In a robot arm's wrist, this part swings up and down about a pitch axis and carries the bearing in which the hand rolls.

- Left of the forearm: a servo horn, its face 30 mm from the middle, with four M3 threads on a 14 mm circle and a central screw with a 5.7 mm head.
- Right: a fixed sleeve, 6 mm across, reaching from 18 to 34 mm from the middle. It runs in a pressed bush of 8 mm outside diameter.
- The hand's bush, 20 mm outside with a 26 mm flange, sits square to the roll axis. Its seat's front face is 57 mm ahead of the pitch axis.
- A roll servo's plate stands behind that seat on two spacers with M3 screws, 20 mm to each side of the roll axis, which need threads here.
- Peak torques: pitch 3.2 N m, roll 0.9 N m. The hand grips 166 mm ahead of the pitch axis.
- Light, for indoor use; one a year.

Two parallel side faces and one cross face make a U, so the yoke is folded from a single 2 mm sheet of 5052. The bush holes are reamed after folding.

The legs stand 60 mm apart inside, so the left one lies flat on the servo's horn. It has the horn's four holes and a 6.5 mm eye for the central screw. The right leg has the 8 mm seat for the pivot's bush.

The legs are 24 mm wide. The left one takes the pitch torque alone: 3200 / (2 x 24²/6) = 17 MPa.

The web is stressed more, since the same load twists it. The grip is 166 - 57 = 109 mm ahead of it, which makes 3200 x 109/166 = 2100 N mm. The load itself is 3200/166 = 19 N, and the right pivot can take half of it. That half acts 57 mm behind the web and twists its left side by another 550 N mm, so 2650 N mm in all. Beside an M3 thread 21 mm of its width are left: 3 x 2650 / (21 x 2²) = 95 MPa. 5052-H32 yields in shear at about 90 MPa, so as drawn the web can take a set at the servo's peak torque. Web and legs must be 30 mm wide instead of 24, which leaves 27 mm beside the thread: 3 x 2650 / (27 x 2²) = 74 MPa.

A web 24 mm wide would leave only 2 mm beside the hand's 20 mm bush. It therefore swells to about 31 mm in the middle, which leaves over 5 mm and backs the 26 mm flange.

The two M3 threads for the spacers are tapped in the web, 8.5 mm clear of the bush's hole.

The model, in CadQuery:

```python
"""Wrist yoke. Origin on the roll axis, on its front face; x runs to the right, y up and z back to the pitch axis. The hand turns in a bush in its web, between two thrust faces."""

import math
import cadquery as cq

PLATE, SHEET, THIN = 3, 2, 1.5
BEND_R = {PLATE: 4, SHEET: 2, THIN: 1.5}
CLEAR = {2: 2.2, 3: 3.4, 4: 4.5}
LONG_SPACER_L = 15
UPRIGHT_IN = 30
PIVOT_BUSH = 8
YOKE_HALF, ROLL_AHEAD, ROLL_SCREW_Y = 12, 40, 20
ROLL_BUSH = 20
ROLL_FLANGE = 26
SERVO = dict(pcd=14, screw=3, eye=6.5)


def polar(r, angle):
    return r * math.cos(math.radians(angle)), r * math.sin(math.radians(angle))


def ring(pcd, count=4, first=45):
    return [polar(pcd / 2, first + 360 * k / count) for k in range(count)]


def bend_out(t):
    """From the start of a right-angled bend to the outside of its flange."""
    return BEND_R[t] + t


YOKE_L = ROLL_AHEAD + LONG_SPACER_L + SHEET
ROLL_SCREWS = ring(2 * ROLL_SCREW_Y, 2, 0)

x, h, boss = UPRIGHT_IN - BEND_R[SHEET], YOKE_HALF, ROLL_FLANGE / 2 + 2
outside, top = UPRIGHT_IN + SHEET, YOKE_L + h
r_in, r_out = BEND_R[SHEET], bend_out(SHEET)

# Web, widened around the roll bush
web = (
    cq.Workplane("XY")
    .polyline([(-x, -h), (-boss, -h), (0, -boss - 1), (boss, -h), (x, -h), (x, h), (boss, h), (0, boss + 1), (-boss, h), (-x, h)])
    .close()
    .extrude(SHEET)
    .edges("|Z and (<Y or >Y)")
    .fillet(16)
    .edges("|Z")
    .filter(lambda e: abs(abs(e.Center().x) - boss) < 0.01)
    .fillet(10)
)

# Bent strip with its two legs
yoke = (
    cq.Workplane("XZ")
    .moveTo(-outside, top)
    .lineTo(-outside, r_out)
    .tangentArcPoint((r_out, -r_out))
    .lineTo(x, 0)
    .tangentArcPoint((r_out, r_out))
    .lineTo(outside, top)
    .lineTo(UPRIGHT_IN, top)
    .lineTo(UPRIGHT_IN, r_out)
    .tangentArcPoint((-r_in, -r_in))
    .lineTo(-x, SHEET)
    .tangentArcPoint((-r_in, r_in))
    .lineTo(-UPRIGHT_IN, top)
    .close()
    .extrude(h, both=True)
    .edges("|X and >Z")
    .fillet(h - 1)
    .union(web)
)

# Roll bush and its screws
yoke = (
    yoke.copyWorkplane(cq.Workplane("XY"))
    .circle(ROLL_BUSH / 2)
    .pushPoints(ROLL_SCREWS)
    .circle(3 / 2)
    .cutBlind(SHEET)
)

# Four screws for the horn, and an eye that clears the screw in the spline
yoke = (
    yoke.copyWorkplane(cq.Workplane("YZ", origin=(-outside, 0, YOKE_L)))
    .circle(SERVO["eye"] / 2)
    .pushPoints(ring(SERVO["pcd"]))
    .circle(CLEAR[SERVO["screw"]] / 2)
    .cutBlind(SHEET)
)

# Pivot bush
yoke = (
    yoke.copyWorkplane(cq.Workplane("YZ", origin=(UPRIGHT_IN, 0, YOKE_L)))
    .circle(PIVOT_BUSH / 2)
    .cutBlind(SHEET)
)

result = yoke
```
